Fixed cover behind the control lid of a robotic mower; it also houses the stop button. Drive axle x = 0, lawn z = 0, mm.

- Four deck towers at (-112, ±72) and (34, ±72), tops at z 240; 4.2 thread-forming screws from below.
- Shell opening round it, half outline as x, y, corner radius: (-147, 124, 0), (-110, 125, 1200), (74, 111, 36), (85, 0, 600).
- The lid's rear edge curves from x -142 in the middle to -147 at y ±123; its underside is at z 258 in the middle. Fingers must get under it.
- The outside follows a supplied crown surface.
- Stop button: 49 x 88, corner radius 12, centred at x -39, travel 6. Two guide posts, 8.2 at the tip, at y ±32.5; two magnet posts, 9 across, at y ±19.5. All four pass down through this part.
- Washers and screw heads on the guide posts hang 4.5 below the underside of the floor that the posts pass; the deck under them is at z 235.5.
- Button springs push up to 12 N; the rest of a hard slap lands here.
- Full sun, rain; the deck below is sealed and drains. 100,000 a year.

A large visible cover in full sun points to moulded ASA, here 3 mm thick and following the crown, with a 1 mm seam to the shell and to the lid.

The stop button sits in a well whose floor is at 249 mm and 2.5 mm thick. That height comes from below: with the button down 6 mm, its screw heads reach 236 mm and just clear the deck. Pressed at one end the button tilts, and the near head meets the deck after 6.5 mm, so the deck shares that slap. The floor has 9 mm holes for the guide posts and 10.6 mm holes for the magnet posts, and it takes the slap. The well's sides open upward by 3°, so the button can rock without jamming and the tool releases easily.

At the front a ramp 136 mm wide dips below the lid's edge, with the wall carried round beneath it; rain that runs down it drips off its front edge onto the sealed deck. A fingertip is some 13 mm thick, and a shallow ramp with its front edge at z 254 would leave only 4 mm below the lid's underside. So the ramp falls steeply, from x -117 at the crown to z 236 at its front edge, which gives 22 mm under the lid and, measured square to the ramp, 15 mm between it and the lid's lower edge. Four 8.6 mm bosses reach down to the towers. At the rear, where the panel dips below the shell's edge, two ribs stand on top of it.

The part in FreeCAD (millimetres):

```python
"""Top panel."""

import math
import FreeCAD as App
import Part
from FreeCAD import Vector

DRAFT = 0.6  # least draft of mouldings, degrees
BIG_PILOT = 3.3
BIG_BOSS = 8.6
OPENING = ((-304, 0, 1200), (-301, 89, 24), (-232, 123, 150), (-110, 125, 1200), (74, 111, 36), (85, 0, 600))  # half outlines are x, y, radius
CROWN = ((-310, 217, 215, 205), (-260, 235, 232, 222), (-210, 248, 245, 233), (-160, 258, 255, 242), (-110, 266, 263, 246), (-60, 271, 267, 248),
         (-10, 269, 266, 247), (40, 261, 258, 243), (90, 246, 243, 232))
CREASE_Y, CROWN_Y, COVER_WALL, SEAM = 80, 130, 3, 1
LID = ((-284, 0, 1500), (-282, 79, 28), (-230, 119, 130), (-147, 123, 2), (-141, 0, 1200))
FINGER_Y, FINGER_TOP, FINGER_FOOT = 68, (-117, 265), (-143, 234)  # steep enough to leave a fingertip 15 mm below the lid's edge
PANEL_RIB_Y, PANEL_RIB_Z = 23, 258
PANEL_POSTS, PANEL_POST_Z = ((-112, 72), (34, 72)), 240
STOP_X = -39
STOP_SIZE = (49, 88)
STOP_R = 12
STOP_FLOOR = 249
STOP_POST_Y = 32.5
STOP_MAGNET_Y = 19.5
STOP_WALL = 2.5
STOP_WELL_DRAFT = 3


def slope(degrees):
    return math.tan(math.radians(degrees))


def paired(points):
    """Each point and its twin on the other side."""
    return [(x, side * y, *rest) for x, y, *rest in points for side in (1, -1)]


def whole(half):
    """A half outline and its mirror image; square corners on the middle line drop out."""
    both = [*half, *((x, -y, r) for x, y, r in half[::-1] if y)]
    return [c for c in both if c[1] or c[2]]


def oblong(length, width, r, x=0.0, y=0.0):
    return [(x + a * length / 2, y + b * width / 2, r) for a, b in ((-1, -1), (1, -1), (1, 1), (-1, 1))]


def outline(corners, z=0.0, grow=0.0):
    """A closed wire through rounded corners (x, y, radius), moved outward by grow."""
    points = [Vector(c[0], c[1], z) for c in corners]
    way = math.copysign(1, sum(a.cross(b).z for a, b in zip(points, points[1:] + points[:1])))
    bends = []
    for k, (corner_point, corner) in enumerate(zip(points, corners)):
        a = (corner_point - points[k - 1]).normalize()
        b = (points[(k + 1) % len(points)] - corner_point).normalize()
        turn = math.atan2(a.cross(b).z, a.dot(b)) * way
        p = corner_point + Vector(a.y + b.y, -a.x - b.x, 0) * (way * grow / (1 + a.dot(b)))
        reach = 0
        if corner[2:] and corner[2]:
            reach = max(corner[2] + math.copysign(1, turn) * grow, 0.3) * math.tan(abs(turn) / 2)
        start, end = p - a * reach, p + b * reach
        chord_middle = (start + end) * 0.5
        c = math.cos(turn / 2)
        middle = chord_middle + (p - chord_middle) * (c / (1 + c))
        bends.append((start, middle, end, reach))
    edges = []
    for (start, middle, end, reach), following in zip(bends, bends[1:] + bends[:1]):
        if reach:
            edges.append(Part.Arc(start, middle, end).toShape())
        edges.append(Part.makeLine(end, following[0]))
    return Part.Wire(edges)


def slab(corners, z0, z1, grow=0.0, draft=0.0):
    """An outline at z0, grown by grow, that runs to z1 and narrows on its way by the draft."""
    if not draft:
        return Part.Face(outline(corners, z0, grow)).extrude(Vector(0, 0, z1 - z0))
    return Part.makeLoft([outline(corners, z0, grow), outline(corners, z1, grow - abs(z1 - z0) * slope(draft))], True, True)


def peg(x, y, z0, z1, d, draft=DRAFT):
    """A boss or hole of diameter d at z0 that narrows toward z1 by the draft."""
    base, direction, length = Vector(x, y, z0), Vector(0, 0, z1 - z0), abs(z1 - z0)
    if draft:
        return Part.makeCone(d / 2, d / 2 - length * slope(draft), length, base, direction)
    return Part.makeCylinder(d / 2, length, base, direction)


def block(x0, x1, y0, y1, z0, z1):
    return Part.makeBox(abs(x1 - x0), abs(y1 - y0), abs(z1 - z0), Vector(min(x0, x1), min(y0, y1), min(z0, z1)))


def height(solid, x, y):
    """How high the solid's top lies there."""
    return max(v.Z for v in solid.common(Part.makeLine(Vector(x, y, 0), Vector(x, y, 400))).Vertexes)


def crown(drop=0.0):
    """The solid under the crown of lid and top panel, lowered by drop."""
    sections = []
    for x, middle, crease, edge in CROWN:
        at = lambda y, z: Vector(x, y, z - drop)
        facet = lambda side: (at(side * CREASE_Y, crease), at(side * (CREASE_Y + CROWN_Y) / 2, (crease + edge) / 2 + 1), at(side * CROWN_Y, edge))
        sections.append(Part.Wire([Part.Arc(*facet(-1)[::-1]).toShape(),
                                   Part.Arc(at(-CREASE_Y, crease), at(0, middle), at(CREASE_Y, crease)).toShape(),
                                   Part.Arc(*facet(1)).toShape(),
                                   Part.makeLine(at(CROWN_Y, edge), at(CROWN_Y, 150)),
                                   Part.makeLine(at(CROWN_Y, 150), at(-CROWN_Y, 150)),
                                   Part.makeLine(at(-CROWN_Y, 150), at(-CROWN_Y, edge))]))
    return Part.makeLoft(sections, True, False, False, 8)


def finger_ramp(grow=0.0):
    """The room for a finger under the lid's rear edge."""
    (x0, z0), (x1, z1) = FINGER_FOOT, FINGER_TOP
    rise = (z1 - z0) / (x1 - x0)
    wedge = slab([(x0 - 6, z0 - 6 * rise), (x1 + 8, z1 + 8 * rise), (x0 - 6, z1 + 8 * rise)], -80, 80, grow)
    wedge = wedge.rotated(Vector(0, 0, 0), Vector(1, 0, 0), 90)
    return wedge.common(slab(oblong(90, 2 * FINGER_Y, 0, x0), z1 + 12, z0 - 14, grow, 2))


def stop_outline():
    return oblong(*STOP_SIZE, STOP_R, STOP_X)


well = STOP_FLOOR - STOP_WALL
inside = crown(COVER_WALL)
mid_wall = crown(COVER_WALL / 2)

panel = slab(whole(OPENING), 220, 280, -SEAM).common(block(LID[3][0] - 2, 100, -130, 130, 220, 280))
panel = panel.cut(slab(whole(LID), 210, 290, SEAM).translated(Vector(0.1, 0, 0)))
panel = panel.cut(block(-160, LID[3][0] + 1, -130, 130, 210, 290))
panel = panel.common(crown())
panel = panel.cut(inside.cut(finger_ramp(COVER_WALL)).cut(slab(stop_outline(), well, 280, 0.5 + STOP_WALL, -STOP_WELL_DRAFT)))
for room in (finger_ramp(), slab(stop_outline(), STOP_FLOOR, 285, 0.6, -STOP_WELL_DRAFT), slab(stop_outline(), 265, 274, 0.9, -28)):
    panel = panel.cut(room)
for y in (PANEL_RIB_Y, -PANEL_RIB_Y):  # ribs that bridge the gutter at the rear
    panel = panel.fuse(slab(oblong(32, 4, 1, 65, y), PANEL_RIB_Z, 240, draft=-DRAFT).cut(mid_wall)).removeSplitter()
for x, y in paired(PANEL_POSTS):
    panel = panel.fuse(peg(x, y, PANEL_POST_Z, 280, BIG_BOSS, -DRAFT).common(mid_wall)).removeSplitter()
    panel = panel.cut(peg(x, y, PANEL_POST_Z, height(inside, x, y), BIG_PILOT))
for y, d in ((STOP_POST_Y, BIG_BOSS + 0.4), (STOP_MAGNET_Y, 10.6)):
    for side in (1, -1):
        panel = panel.cut(peg(STOP_X, side * y, well, STOP_FLOOR, d, 0))

result = panel.removeSplitter()
Part.show(result)
```
